Last spur wheel in a rover's axle gearbox: 63 teeth, module 0.8, 20° pressure angle, driven by an 18-tooth steel pinion at 32.4 mm centres. Zero is the face of the shaft's ball bearing, with positive away from it.

The pinion's teeth run from 0.9 to 9.9. The shaft is Ø8, with a sliding cross hole for a 2.5 × 16 mm dowel at 12.9. The wheel locates the shaft endwise against the bearing's inner ring, Ø10.6 outside, with 0.15 mm of play. Another gear runs just below zero, beyond 15 mm from the axis. The cover leaves Ø55 up to 10.9, then Ø20 up to 16.9.

It carries 0.8 N m steadily and 2.0 N m at peak, both ways, with little grease, and should run quietly. Assembly must not press on the bearings. 20 pieces a year.

At 2.0 N m the tooth force is 2.0 / 0.0252 = 80 N. On an 8 mm face that is about 30 MPa at the tooth root, and 12 MPa in steady running. Acetal takes both, runs quietly against steel and needs little grease, so a metal wheel would only add weight.

It is turned from rod and hobbed. The 8 mm face lies inside the pinion's 9 mm, so a small endwise shift costs no contact. A Ø10.4 nose reaches down to the bearing and touches only the inner ring, and it keeps the wheel's web clear of the gear below.

The Ø16 hub rises past the teeth to make room for the dowel. Its cross hole is 2.45 mm, so the acetal grips the dowel while the shaft lets it slide. At peak each hub wall takes about 170 N on 4 × 2.5 mm, or 17 MPa. The bore is 8.03 mm for a sliding fit.

The part in build123d (millimetres):

```python
"""Main wheel. z runs along its axis; the bearing's face, the brief's zero, is at z = 13.1."""

import math
from build123d import *

PLAY = 0.05  # on the diameter; here the cross hole is this much tighter than the dowel
END_PLAY = 0.15  # of a shaft between two bearings
THROUGH = 400
FLANGE_T = 1.1
HUB_PIN_D = 2.5
SHAFT_D = 8
HUB_BORE = SHAFT_D + 0.03
SECOND_MODULE = 0.8
MAIN_TEETH = 63
BACKLASH = 0.06  # off each wheel
BOSS_TOP = 12
MAIN_TOP = 30
MAIN_FROM = 14.5
MAIN_W = 8
MAIN_HUB_D = 16
MAIN_PIN_AT = 26
Z = Vector(0, 0, 1)


def outline(points, radius=0, plane=Plane.XY):
    """A sketch through points; a point's third number is its own corner radius."""
    with BuildSketch(plane) as sketch:
        Polygon(*[p[:2] for p in points], align=None)
        for p in points:
            if r := p[2] if len(p) > 2 else radius:
                fillet(sketch.vertices().sort_by_distance((*p[:2], 0))[0], r)
    face = sketch.sketch.face()
    return face if face.normal_at().dot(plane.z_dir) > 0 else -face


def half_section(*points):
    """(radius, height) points, to be revolved about z."""
    return outline(points, plane=Plane.XZ)


def holes(d, points, depth=THROUGH, plane=Plane.XY):
    """Holes in the part that is being built, at points of a plane and square to it."""
    with Locations(*[plane.location * Pos(*p) for p in points]):
        Hole(d / 2, depth)


def flank(module, teeth, backlash, addendum=1.0, pressure=20):
    """Root, start of the involute, its middle and tip of a tooth's flank, as (radius, half the tooth's angle)."""
    r, alpha = module * teeth / 2, math.radians(pressure)
    base, root, tip = r * math.cos(alpha), r - (addendum + 0.25) * module, r + addendum * module
    involute = lambda a: math.tan(a) - a
    half = lambda q: (math.pi * module / 2 - backlash) / (2 * r) + involute(alpha) - involute(math.acos(min(base / q, 1)))
    low = max(base, root)
    return [(q, half(q)) for q in (root, low, (low + tip) / 2, tip)]


def spur_teeth(module, teeth, z):
    """The section of a spur wheel at height z, with a tooth on its x axis."""
    root, low, middle, tip = flank(module, teeth, BACKLASH)
    at = lambda point, side, k: (point[0] * math.cos(a := 2 * math.pi * k / teeth + side * point[1]), point[0] * math.sin(a), z)
    edges = []
    for k in range(teeth):
        edges += [Edge.make_three_point_arc(*(at(p, side, k) for p in (low, middle, tip))) for side in (-1, 1)]
        edges += [Edge.make_line(at(tip, -1, k), at(tip, 1, k)), Edge.make_line(at(root, 1, k), at(root, -1, k + 1))]
        if low[0] > root[0]:
            edges += [Edge.make_line(at(root, side, k), at(low, side, k)) for side in (-1, 1)]
    return Face(Wire(edges))


SIDE = Plane.XZ  # sketches in (x, z), seen from -y

with BuildPart() as wheel:
    extrude(spur_teeth(SECOND_MODULE, MAIN_TEETH, MAIN_FROM), MAIN_W, Z)
    nose = BOSS_TOP + FLANGE_T + END_PLAY
    revolve(half_section((0, nose), (5.2, nose), (5.2, MAIN_FROM), (MAIN_HUB_D / 2, MAIN_FROM), (MAIN_HUB_D / 2, MAIN_TOP - 1), (0, MAIN_TOP - 1)), Axis.Z)
    Hole(HUB_BORE / 2)
    holes(HUB_PIN_D - PLAY, [(0, MAIN_PIN_AT)], plane=SIDE)  # only the acetal grips the pin, so no press loads the bearings

result = wheel.part
```
